- The filling opening of a 16 L spray tank, with a thread for its cap and a rest for a strainer.
- Datum: the flat on top of the tank, z up. The tank is rotomoulded HDPE, 3 mm thick.
- The flat is 98 mm across, with an 84 mm hole in its middle. The joint must never leak or turn.
- Strainer: basket 77.4 mm wide under an 88 mm rim. It lifts out by hand.
- Cap: right-hand thread, 6 mm pitch, 97.6 mm across its crests and 102.2 mm at its roots. Its skirt reaches 17 mm below the neck's mouth.
- The cap's soft gasket, 86 to 98 mm across, needs a flat ring.
- Hand tightening, about 2.5 N·m; sloshing liquid; farm chemicals.
- 2,000 a year.

A thread and a sealing face need more accuracy than a rotomoulded tank gives, so the neck is a separate moulding. It is HDPE like the tank, because only then can it be spin-welded. A spigot 83.4 mm wide and 3 mm deep centres it, and the tank's flat gives a weld 7 mm wide all round. The spigot has 0.3 mm of play a side in the tank's 84 mm hole. At 84 mm it would have none, and could jam or melt at its side before the weld's faces meet.

The neck stands 24 mm high, which clears the cap's skirt. Its bore is 90 mm at the mouth for the strainer's rim. Inside, it steps in to 78 mm, 3 mm above the tank, and the rim rests on that ledge.

The thread is a trapezoidal ridge of two turns, 101.6 mm across, on a 97 mm core. It overlaps the cap's by 2 mm a side, enough for soft plastic. Two mould halves form it from outside, and a core draws out of each end. The top is a flat ring 3.5 mm wide for the gasket.

The model, in build123d:

```python
"""Filler neck."""

import math
from functools import cache
from build123d import *

TANK_WALL = 3
FILLER_TOP = 326
NECK_D, NECK_TOP, NECK_BORE, NECK_SPIGOT, NECK_THROAT = 101.6, 350, 90, 84, 78
SPIGOT_PLAY = 0.3   # on the radius, to spin in the tank's hole, which is NECK_SPIGOT wide
NECK_PITCH, NECK_CORE, NECK_THREAD_Z, NECK_CREST = 6, 97, 8, 1.8   # trapezoidal; cap and neck overlap by 2 a side


def tan(a):
    return math.tan(math.radians(a))


def profile(points, plane=Plane.XY, r=0, inset=0):
    """A closed outline, drawn in by inset, with corners of radius r."""
    turn = sum(a[0] * b[1] - a[1] * b[0] for a, b in zip(points, [*points[1:], points[0]]))
    with BuildSketch(plane) as sketch:
        Polygon(*(points if turn > 0 else points[::-1]), align=None)
        if inset:
            offset(amount=-inset, kind=Kind.INTERSECTION)
        if r:
            fillet(sketch.vertices(), r)
    return sketch.sketch


def turned(points, mode=Mode.ADD):
    """Revolves (radius, z) about z."""
    revolve(profile(points, Plane.XZ), Axis.Z, mode=mode)


def helical_ridge(root, crest, root_width, crest_width, pitch, turns):
    """A right-handed thread about z that starts on the x axis; root and crest are radii."""
    with BuildPart() as ridge:
        with BuildLine() as path:
            Helix(pitch, pitch * turns, root)
        sweep(profile([(root, -root_width / 2), (crest, -crest_width / 2), (crest, crest_width / 2), (root, root_width / 2)], Plane.XZ), path.line, is_frenet=True)
    return ridge.part


NECK_H = NECK_TOP - FILLER_TOP


def trapezoid(root, crest, width, turns):
    """A 30 degree thread of the filler that is so wide at radius crest."""
    return helical_ridge(root, crest, width + 2 * (crest - root) * tan(15), width, NECK_PITCH, turns)


@cache
def make_filler_neck():
    """Spin-welded on a land 7 wide; z = 0 is the tank's top. The strainer hangs on the ledge inside."""
    core, inside, spigot, throat = NECK_CORE / 2, NECK_BORE / 2, NECK_SPIGOT / 2 - SPIGOT_PLAY, NECK_THROAT / 2
    with BuildPart() as neck:
        turned([(throat + 0.1, -TANK_WALL), (spigot - 0.3, -TANK_WALL), (spigot, 0.5 - TANK_WALL), (spigot, 0), (NECK_D / 2, 0), (NECK_D / 2, 2), (core, 3), (core, NECK_H),
                (inside, NECK_H), (inside - 0.25, TANK_WALL), (throat, TANK_WALL)])
        with Locations(*(Pos(0, 0, NECK_THREAD_Z + NECK_PITCH * k / 2) * Rot(0, 0, 180 * k) for k in range(4))):
            add(trapezoid(core - 0.25, NECK_D / 2, NECK_CREST, 0.5))
    return neck.part


result = make_filler_neck()
```
